- Lowest storage place for a tote on a mobile robot. An extractor pushes the tote in from behind and pulls it out again.
- Datum: floor under the drive axle; x across, y back, z up.
- Tote: up to 30 kg, its foot 496 x 321, with a rim 337 wide 8 above the foot. Stored, the foot lies at z 410, y −744 to −248. It must stay put when the robot starts and stops.
- Six feet, 16 across, are welded beneath at x ±175, y −580, −450 and −340, tops at z 408. Screw heads of 8.5 drop into them from above. A cross rib is welded on at y −252 to −248.
- The extractor's bed, at z 417 during a transfer, starts at y −48. Its arms pass above z 445.
- A lift beam passes upright at y −122; keep 25 clear.
- 200 a year.

Two-millimetre DC01, laser-cut and bent, makes floor and lips in one piece. The side lips are 376 apart inside, which gives the tote's rim 19.5 of play each way. They end at z 436, 9 under the arms, and flare out at the open end to guide a tote that comes in crooked.

A tongue in the floor steps up 6 at y −240. The step stops the tote from creeping out, and the 25° ramp lets the arms pull it over. Slots beside the tongue free it for bending. Its top, at z 416, lies 1 under the bed, and it ends at y −150, 28 from the passing beam.

The tongue is the weak spot. Half a full tote on its nose, 98 from the rib, gives 72 MPa; the whole weight would give 144, near the yield of this steel. That needs a test.

The part in OpenSCAD (millimetres):

```openscad
// Deck tray. z = 0 under the sheet, which lies 408 over the floor; x and y are the brief's.

$fn = 96;
eps = 0.01;

TRAY_POSTS = concat([for (x = [-175, 175], y = [-580, -450]) [x, y]], [[-175, -340], [175, -340]]);
TRAY_T = 2;
TRAY_HALF = 190;
TRAY_Y = [-772, -215];
TRAY_LIP = 26;
FLARE_L = 55;
FLARE = 18;
TONGUE_HALF = 150;
TONGUE_Y = -150;  // it carries level to y -164, 116 short of the extractor's bed
TONGUE_RELIEF = [4, 8];
RIDGE_Y = -240;  // the step up to the tongue keeps the tote in when the robot starts forward or brakes in reverse
RIDGE_H = 6;
RIDGE_SLOPE = 25;
NOSE_L = 14;  // the tongue's lead-in
NOSE_SLOPE = 15;
NOSE_R = 6;
SPACER_BORE = 10;

front = TRAY_Y[0];
back = TRAY_Y[1];
high = TRAY_LIP + TRAY_T;
bend = 2 * TRAY_T;
flare = FLARE_L * [sin(FLARE), cos(FLARE)];
crest = RIDGE_Y + RIDGE_H / tan(RIDGE_SLOPE);
slot = TONGUE_RELIEF[0];
run = TONGUE_RELIEF[1];
nose = [[TONGUE_Y - NOSE_L, RIDGE_H], [TONGUE_Y, RIDGE_H - NOSE_L * tan(NOSE_SLOPE)]];

function unit(v) = v / norm(v);

// The points that round the corner at with radius r; a and b point along its two sides.
function arc(at, a, b, r) =
    let (
        half = acos(a * b) / 2,
        sweep = 180 - 2 * half,
        middle = unit(a + b) * r / sin(half),
        from = a * r / tan(half) - middle,
        to = b * r / tan(half) - middle,
        steps = max(2, ceil($fn * sweep / 360))
    )
    [for (i = [0 : steps])
        at + middle + (from * sin(sweep * (1 - i / steps)) + to * sin(sweep * i / steps)) / sin(sweep)];

// An outline through corners [x, y, radius].
function outline(corners) =
    let (n = len(corners), p = [for (c = corners) [c[0], c[1]]])
    [for (i = [0 : n - 1])
        each corners[i][2] == 0
            ? [p[i]]
            : arc(p[i], unit(p[(i + n - 1) % n] - p[i]), unit(p[(i + 1) % n] - p[i]), corners[i][2])];

// Bent sheet: one of its faces runs along line, the metal lies to the left, bends have the inner radius t.
module fold(line, t) {
    n = len(line);
    ways = [for (i = [0 : n - 2]) unit(line[i + 1] - line[i])];
    sides = [for (i = [0 : n - 1])
        let (
            a = ways[max(i - 1, 0)],
            b = ways[min(i, n - 2)],
            turn = cross(a, b),
            across = line[i] + [-a[1] - b[1], a[0] + b[0]] * t / (1 + a * b),
            radii = abs(turn) < 1e-9 ? [0, 0] : turn > 0 ? [2 * t, t] : [t, 2 * t]
        )
        [[line[i][0], line[i][1], radii[0]], [across[0], across[1], radii[1]]]];
    near = [for (s = sides) s[0]];
    far = [for (i = [n - 1 : -1 : 0]) sides[i][1]];
    polygon(outline(concat(near, far)));
}

// Extrudes a side view (y, z) evenly to both sides of x = 0.
module across_x(width) {
    rotate([90, 0, 90])
        linear_extrude(width, center = true)
            children();
}

module tray() {
    translate([0, back, 0])
        rotate([90, 0, 0])
            linear_extrude(back - front - bend - 1)
                fold([[-TRAY_HALF, high], [-TRAY_HALF, 0], [TRAY_HALF, 0], [TRAY_HALF, high]], TRAY_T);

    across_x(2 * (TRAY_HALF - bend - 1))
        fold([[front, high], [front, 0], [front + 30, 0]], TRAY_T);

    for (m = [0, 1])
        mirror([m, 0, 0])
            translate([0, 0, bend + 2])
                linear_extrude(high - bend - 2)
                    fold([
                        [TRAY_HALF, back - 10],
                        [TRAY_HALF, back + 10],
                        [TRAY_HALF + flare[0], back + 10 + flare[1]]
                    ], TRAY_T);
}

module relief() {
    translate([0, 0, -eps])
        linear_extrude(TRAY_T + 2 * eps)
            offset(r = slot / 2)
                offset(delta = -slot / 2)
                    translate([-TONGUE_HALF - slot, RIDGE_Y - run])
                        square([2 * (TONGUE_HALF + slot), TONGUE_Y - RIDGE_Y + run]);
}

module tongue() {
    difference() {
        across_x(2 * TONGUE_HALF)
            fold(concat([[RIDGE_Y - 2 * run, 0], [RIDGE_Y, 0], [crest, RIDGE_H]], nose), TRAY_T);

        // rounded corners of the nose, square to its slope
        for (m = [0, 1])
            mirror([m, 0, 0])
                translate([0, nose[1][0], nose[1][1]])
                    rotate([-NOSE_SLOPE, 0, 0])
                        translate([TONGUE_HALF - NOSE_R, -NOSE_R, -eps])
                            linear_extrude(TRAY_T + 2 * eps)
                                difference() {
                                    square(NOSE_R + eps);
                                    circle(NOSE_R);
                                }
    }
}

difference() {
    union() {
        difference() {
            tray();
            relief();
        }
        tongue();
    }
    for (p = TRAY_POSTS)
        translate([p[0], p[1], -eps])
            cylinder(d = SPACER_BORE, h = TRAY_T + 2 * eps);
}
```
